On the front of a small gripper body, a face 25 mm wide and 20.5 mm high with its upright edges rounded to 0.3 mm, this label shows the supplier's marking on at least 22 × 11 mm. It must also hide two plugged holes, 3.1 mm across, on the vertical centre line 4.4 and 11.0 mm above the bottom edge, and stay clear of two pin holes whose countersinks reach down to 16.1 mm. It meets oil mist and the odd wipe but carries no load; 500 are used a year, and there is no money for a cutting die.

Both plugged holes fall under one rectangle, 24.6 × 12.5 mm. Stuck on 2 mm above the bottom edge, it ends at 14.5 mm, 1.6 mm short of the pin holes. The flat is 24.4 mm wide, so each end laps 0.1 mm onto the rounded edge and has to be pressed down there.

Self-adhesive polyester film 0.1 mm thick stands up to oil and adds almost nothing to the width of the gripper. A laser cuts the outline, which needs no die. The corners are rounded to 0.8 mm, because sharp corners lift first when the face is wiped.

CAD program (CadQuery, mm):

```python
"""Label."""

import cadquery as cq

LABEL_L = 24.6
LABEL_H = 12.5
LABEL_T = 0.1
LABEL_R = 0.8

result = (
    cq.Workplane("XY")
    .rect(LABEL_L, LABEL_H)
    .extrude(LABEL_T)
    .edges("|Z")
    .fillet(LABEL_R)
)
```
